A hardened 9.95 mm rod guides the top of a refrigerator's crank drive, and this bushing is its bearing at the mouth of a closed aluminium housing. The seat is 15 mm in diameter and 20 mm long, between a shoulder open to 13 mm at the closed end and, at the other, a rim that is rolled in to 13.6 mm once the bushing is in place. The rod slides 25 mm each way 72 times a minute for 10,000 hours in dry helium, with up to 29 N from the side, and each stroke pushes 1.9 cm³ of gas out of the closed end and draws it back; 400 bushings are needed a year.

The bearing runs without oil, because oil would travel with the helium and freeze in the cold end. PEEK slides dry on hardened steel, and the load is small: 29 N / (10 × 20 mm) = 0.15 N/mm². The way is long, though: 2 × 25 mm × 72 × 60 × 10,000 = 2,160 km. Plain PEEK, which loses about 5 × 10⁻⁶ mm³ per N·m, would wear by 0.15 × 2.16 × 10⁶ × 5 × 10⁻⁶ = 1.6 mm, most of its wall. So the bushing must be of bearing-grade PEEK, filled with carbon fibre, graphite and PTFE. That wears roughly a tenth as fast, or some 0.2 mm; a long run in dry helium has yet to confirm it.

Outside and bore are turned in one chucking, so they are concentric. The outside is 15.09 mm for a press fit in the 15 mm seat. Pressing closes the bore by about 0.1 mm, so it is made 10.15 mm and ends near 10.05, with 0.1 mm of play on the rod. A 0.5 mm chamfer starts it in the seat.

The rod works like a small piston in the closed housing. A broached slot, 2 mm wide along the whole bore, gives the gas about 1.9 mm² of its own. Otherwise it would be pumped through the running gap, taking wear dust with it. The slot reaches only 6 mm from the axis, so shoulder and rim leave both its ends open, and 1.5 mm of wall remains behind it.

CAD program (FreeCAD, mm):

```python
"""Vented bushing."""

import FreeCAD as App
import Part
from FreeCAD import Vector

ROD_D = 10
BUSH_D = 15
BUSH_L = 20
BUSH_TIGHT, BUSH_BORE, BUSH_VENT = BUSH_D + 0.09, ROD_D + 0.15, ROD_D / 2 + 1  # pressing in closes the bore by 0.1
SLOT = 2

vented = True

p = Part.makeCylinder(BUSH_TIGHT / 2, BUSH_L)
p = p.makeChamfer(0.5, [e for e in p.Edges if abs(e.CenterOfMass.z - BUSH_L) < 0.001])
p = p.cut(Part.makeCylinder(BUSH_BORE / 2, BUSH_L))
if vented:
    p = p.cut(Part.makeBox(BUSH_VENT, SLOT, BUSH_L, Vector(0, -SLOT / 2, 0)))

result = p.removeSplitter()
Part.show(result)
```
